Ahead of a floating sensor head, something light must meet clods first and help the head ride up over them. The head has an upright plastic post, 18 mm deep fore and aft; take its centre line and the top of the head's plate as datum. A 2 mm hole runs through the post 32 mm up, with two clamping screws across it. The foam hull has another 2 mm hole, 18 mm below the datum, opening 47.8 mm ahead of the post and 18 mm deep. The hull's bow slopes at 30 degrees to the travel. Reach no more than 90 mm ahead of the post. A clod may carry the head's whole weight, 1.3 N, at the foremost point. Muddy water throughout; 20 pieces a year.

Both holes lie in one upright plane, so a single wire bent in that plane can join them. I take 1.6 mm stainless 304: it slides into the 2 mm holes and does not rust where the water wets it.

From the post it runs level to 79 mm ahead, drops 33 mm, then slopes back at 30 degrees to the hull's hole. The slope matches the bow, so a clod that lifts the wire passes on to the hull without a step. Each end goes in 17 mm. The post's screws clamp one, and glue holds the other, because foam cannot grip a wire.

If the hull's end alone held it, 1.3 N at 31.5 mm would give 41 N mm on 0.40 mm³, about 100 MPa, so it springs back. Should the glue fail, the post's end alone would see 1.3 × 70 / 0.40, about 230 MPa, and the wire could take a set. All bends share a 3 mm radius, so one tool makes them.

CAD program (build123d, mm):

```python
"""Nose wire."""

import math
from functools import cache
from build123d import *

NOSE_Y = -242
ARM_Y = -84
LINK_L = 90
ARM_SWING = 30
SWING = math.radians(ARM_SWING)
POST_Y = ARM_Y - LINK_L * math.cos(SWING)
HEAD_Z = 104
POST_W = 18
HEAD_TIP = 45
HEAD_FLOAT_LEAD = 4
HEAD_FLOAT_CORNER = 7
HEAD_RAKE = 30
WIRE_D = 1.6
WIRE_BEND = 3
WIRE_Z = (136, 103, 86)
WIRE_GRIP = 17
HEAD_FLOAT_TIP = HEAD_TIP + HEAD_FLOAT_LEAD * math.sqrt(2)
HEAD_FLOAT_NOSE = HEAD_FLOAT_TIP - HEAD_FLOAT_CORNER * (math.sqrt(2) - 1)
HEAD_SLOPE = math.tan(math.radians(HEAD_RAKE))
WIRE_NOSE, WIRE_KNEE = POST_Y - NOSE_Y - WIRE_D / 2, (WIRE_Z[1] - WIRE_Z[2]) / HEAD_SLOPE
WIRE_PATH = [(POST_W / 2 - WIRE_GRIP, WIRE_Z[0]), (WIRE_NOSE, WIRE_Z[0]), (WIRE_NOSE, WIRE_Z[1]), (WIRE_NOSE - WIRE_KNEE, WIRE_Z[2]), (HEAD_FLOAT_NOSE - WIRE_GRIP, WIRE_Z[2])]


@cache
def make_nose_wire():
    with BuildPart() as part:
        with BuildLine() as path:
            FilletPolyline(*[(x, 0, z - HEAD_Z) for x, z in WIRE_PATH], radius=WIRE_BEND)
        with BuildSketch(Plane((WIRE_PATH[0][0], 0, WIRE_Z[0] - HEAD_Z), z_dir=(1, 0, 0))):
            Circle(WIRE_D / 2)
        sweep(path=path.line)
    return part.part


result = make_nose_wire()
```
